- Insulates the rear wall of a printer's heated space. Air at 60 °C, with some resin vapour, is on one side; a 1.9 mm aluminium panel in room air is on the other.
- x from the middle, y from the machine's front, z from the floor. The panel's inner face is at y 418.1.
- Room: side frames at x ±187.4, deck at z 530, roof at z 1094.
- The heater's blower reaches back to y 399.4 and needs air round it.
- Fume fan on the panel: 92 square, at x 0, z 950.
- Four nuts on the panel, 7.9 across, on 176 x 110 round the fan's middle.
- Earth tab on the panel, x −100 to −76, z 784 to 796; its strap leaves toward the left frame.
- It bears only its own weight.
- 300 pieces a year.

Only a single sheet of aluminium parts the warm air from the room here, and the metal itself insulates next to nothing. A layer of closed-cell foam does, and it doesn't soak up vapour.

At 6 mm the foam adds 0.006 / 0.04 = 0.15 m²K/W to roughly 0.25 for the air films on both faces, so the loss through the covered area falls by more than a third. It leaves 12.7 mm of air behind the blower.

The sheet is 366 x 551, 4 to 8 mm short of frames, deck and roof, so it needs no trimming when it is bonded on. It is flat and of one thickness, so a die cuts outline and openings in one stroke.

The fan sits in a 96 mm square hole, with 2 mm all round. Holes of 14 clear the nuts by 3. A notch 44 high runs in 120 from the left edge: it bares the earth tab and gives the strap a way out without squeezing the foam.

The part in CadQuery (millimetres):

```python
"""Rear lining. x and z are as in the machine; y = 0 is the face bonded to the panel (the machine's y 418.1), and the foam reaches from it toward -y, the front."""

import cadquery as cq

RIGHT = (1, 0, 0)
LEFT = (-1, 0, 0)
BACK = (0, 1, 0)
FRONT = (0, -1, 0)
DOWN = (0, 0, -1)
SIDES = (-1, 1)


def four(a, b):
    """The corners of a rectangle a x b."""
    return [(s * a / 2, t * b / 2) for t in SIDES for s in SIDES]


WIDTH = 404
DEPTH = 420
SKIN = 1.9
OUTER = WIDTH / 2 - SKIN
REAR = DEPTH - SKIN
DECK_TOP = 530
ROOF_Z = 1094
WALL_Y = 295
FUME_FAN = (0, 950)
FILTER_SCREWS = four(176, 110)
LINING, LINING_T, LINING_HOLE, LINING_NOTCH = (366, DECK_TOP + 5, ROOF_Z - 8), 6, 96, (120, 44)  # width, from and to; room for the fan and for the earth strap
BONDS = {  # the place of each panel's tab, the way that it faces and the way of its blade
    "Side skin-1": ((-OUTER, 170, 230), RIGHT, BACK),
    "Side skin-2": ((OUTER, 175, 230), LEFT, FRONT),
    "Back wall-1": ((-120, WALL_Y + SKIN, 850), BACK, DOWN),
    "Rear panel-1": ((-90, REAR, 790), FRONT, LEFT),
}


def front(x, z):
    """The workplane at y = 0, with the axes x and z and its origin at (x, z)."""
    return cq.Workplane("XZ", origin=(x, 0, z))


def panel(centre, width, height, r):
    """An upright rectangle with round corners, as thick as the lining."""
    return front(*centre).rect(width, height).extrude(LINING_T).edges("|Y").fillet(r)


width, z0, z1 = LINING
fan_hole = panel(FUME_FAN, LINING_HOLE, LINING_HOLE, 6)
notch = panel((-width / 2, BONDS["Rear panel-1"][0][2]), 2 * LINING_NOTCH[0], LINING_NOTCH[1], 6)
screw_holes = front(*FUME_FAN).pushPoints(FILTER_SCREWS).circle(14 / 2).extrude(LINING_T)

lining = (
    panel((0, (z0 + z1) / 2), width, z1 - z0, 5)
    .cut(fan_hole)
    .cut(notch)
    .cut(screw_holes)
)

result = lining
```
